The back of a toy robot's box head closes the front half, traps the neck and supports the pins that hold the antennae. Seen from behind, from the head's centre, the front half is 42.4 x 18 mm at the seam; its 1.9 mm pin tips reach 5 mm past the seam at (±6.4, 4.4), its screw bosses at (±15, 3) end 3.5 mm short of the seam, and its three tabs reach in 1.5 mm with their outer faces 1.45 mm inside the outline. The neck's 12.4 x 10.6 mm spigot enters at (-1, -9), with a 15 x 13.2 mm flange inside, and 3.5 mm antenna stalks leave at (±7.6, 9), splayed 35°, each with a 7.6 x 6.8 mm flange inside, above its pin, that reaches 3.4 mm past the seam; 2 x 6 mm screws must be hidden from view, a child may push down with 30 N, and the need is 100,000 a year.

A 6 mm screw is much shorter than the head is deep, so its head has to sit far inside. Two wells run from the back through the seam to the front half's bosses. Their 1.3 mm floors leave 4.7 mm of thread to bite, and the screw heads disappear.

I mould the shell in ABS, 11 mm deep, with 5° of draft on its outside. The tabs' position settles the wall: 1.3 mm leaves them 0.15 mm at the seam.

Two sockets with lead-ins take the pin tips, so each antenna pin is held at both ends instead of bending as a cantilever. Webs tie the sockets to the top of the head. Notches in the seam close round neck and stalks. The neck's notch has a pad for the flange to bear on, and two ribs that stop it turning.

The model, in CadQuery:

```python
"""Head rear."""

import math
import cadquery as cq

WALL, THIN = 1.3, 1.1
RIB_DRAFT = 0.6
PLAY, LEAD_IN = 0.1, 0.3
SPIGOT = (12.4, 10.6)
NECK_FLANGE = (15, 13.2)
NECK_SEAT = 1.9
NECK_KEY_X = 6  # ribs that keep the square flanges from turning
HEAD_W, HEAD_H, HEAD_CORNER, HEAD_EDGE, HEAD_SHIFT = 42.4, 18, 2.9, 1.8, 1
HEAD_FRONT, HEAD_REAR, HEAD_REAR_DRAFT = 12.3, 11, 5
ANTENNA_X = 7.6
ANTENNA_SPLAY = 35
STALK_D = 3.5
ROOT_FLANGE = (7.6, 6.8)
CROSS_PIN = (6.4, 4.4)
CROSS_PIN_D = 2
CLEAR_D = 2.2
BOSS_D = 4.2
WELL_D = 4.2
HEAD_SCREW, HEAD_REACH = (15, 3), 3.5
SIDES = (1, -1)


def tan(angle):
    return math.tan(math.radians(angle))


def pair(x, y):
    return [(x, y), (-x, y)]


def stub(width, height, at, root, tip):
    """A rib or pad that has this outline at z = root and narrows by its draft down to z = tip."""
    return (
        cq.Workplane("XY")
        .center(*at)
        .rect(width, height)
        .extrude(root - tip, taper=RIB_DRAFT)
        .mirror("XY")
        .translate((0, 0, root))
    )


def post(at, d, tip, root, angle=RIB_DRAFT):
    """A boss or core pin of diameter d at z = tip, which widens by its draft toward z = root."""
    long = abs(root - tip)
    way = cq.Vector(0, 0, 1 if root > tip else -1)
    return cq.Solid.makeCone(d / 2, d / 2 + long * tan(angle), long, cq.Vector(*at, tip), way)


def lead_in(at, d, mouth, way, size=LEAD_IN):
    """The chamfer of a hole of diameter d that runs from z = mouth this way."""
    return post(at, d - size, mouth + way * 1.5 * size, mouth, 45)


def screw_well(at, reach, depth, wall=0):
    """The well that hides a screw's head in a rear half, or with wall its outside."""
    return post(at, WELL_D + 2 * wall, -reach + (0 if wall else WALL), depth)


def head_form(inset):
    """Half of a drafted box with a rounded edge, so far inside its skin."""
    outline = (
        cq.Sketch()
        .rect(HEAD_W - 2 * inset, HEAD_H - 2 * inset)
        .vertices()
        .fillet(HEAD_CORNER - inset)
    )
    return (
        cq.Workplane("XY")
        .placeSketch(outline)
        .extrude(HEAD_REAR - inset, taper=HEAD_REAR_DRAFT)
        .faces(">Z")
        .edges()
        .fillet(HEAD_EDGE - inset)
    )


def neck_mount(x):
    """The pad around the neck's hole, and two ribs that end just short of the neck's flange."""
    spread = 2 * HEAD_FRONT * tan(RIB_DRAFT)
    mount = stub(
        NECK_FLANGE[0] + spread, NECK_SEAT + spread, (x, (NECK_SEAT - HEAD_H) / 2), HEAD_FRONT, 0
    )
    for at in (x - NECK_KEY_X, x + NECK_KEY_X):
        y = -HEAD_H / 2 + WALL + NECK_SEAT / 2
        mount = mount.union(stub(WALL, NECK_SEAT, (at, y), HEAD_FRONT, NECK_FLANGE[1] / 2 + PLAY))
    return mount


def cross_pin_web(x, depth):
    """Ties a cross pin or its socket to the head's top, up to the antenna's flange."""
    return stub(
        THIN + 2 * PLAY,
        HEAD_H / 2 - CROSS_PIN[1],
        (x, (CROSS_PIN[1] + HEAD_H / 2) / 2),
        depth,
        ROOT_FLANGE[1] / 2 + 2 * PLAY,
    )


def head_shell():
    core = head_form(WALL / 2)
    shell = head_form(0).cut(head_form(WALL)).union(neck_mount(-HEAD_SHIFT).intersect(core))

    # the halves of the holes for the neck and the antennae
    neck = (
        cq.Workplane("XZ", origin=(-HEAD_SHIFT, -HEAD_H / 2 - 1, 0))
        .slot2D(SPIGOT[0] + 2 * PLAY, SPIGOT[1] + 2 * PLAY)
        .extrude(-(NECK_SEAT + 2))
    )
    shell = shell.cut(neck)
    for s in SIDES:
        stalk = (
            cq.Workplane("XZ", origin=(0, STALK_D / 2, 0))
            .circle((STALK_D + PLAY) / 2)
            .extrude(1.5 * STALK_D)
            .rotate((0, 0, 0), (0, 0, 1), -s * ANTENNA_SPLAY)
            .translate((s * ANTENNA_X, HEAD_H / 2, 0))
        )
        shell = shell.cut(stalk)
    return shell


def make_head_rear():
    head = head_shell()
    core = head_form(WALL / 2)
    mouth = ROOT_FLANGE[1] / 2 + PLAY
    for at in pair(*CROSS_PIN):
        socket = cross_pin_web(at[0], HEAD_REAR).union(
            cq.Workplane(obj=post(at, BOSS_D - 0.4, mouth, HEAD_REAR))
        )
        head = (
            head.union(socket.intersect(core))
            .cut(cq.Workplane(obj=post(at, CROSS_PIN_D - PLAY / 2, HEAD_REAR - WALL, mouth)))
            .cut(cq.Workplane(obj=lead_in(at, CROSS_PIN_D + PLAY, mouth, 1)))
        )
    for at in pair(*HEAD_SCREW):
        clearance = (
            cq.Workplane("XY", origin=(*at, -HEAD_REACH - 1))
            .circle(CLEAR_D / 2)
            .extrude(HEAD_REACH + 1)
        )
        head = (
            head.union(cq.Workplane(obj=screw_well(at, HEAD_REACH, HEAD_REAR - WALL / 2, 1)))
            .cut(cq.Workplane(obj=screw_well(at, HEAD_REACH, HEAD_REAR + 1)))
            .cut(clearance)
        )
    return head


result = make_head_rear()
```
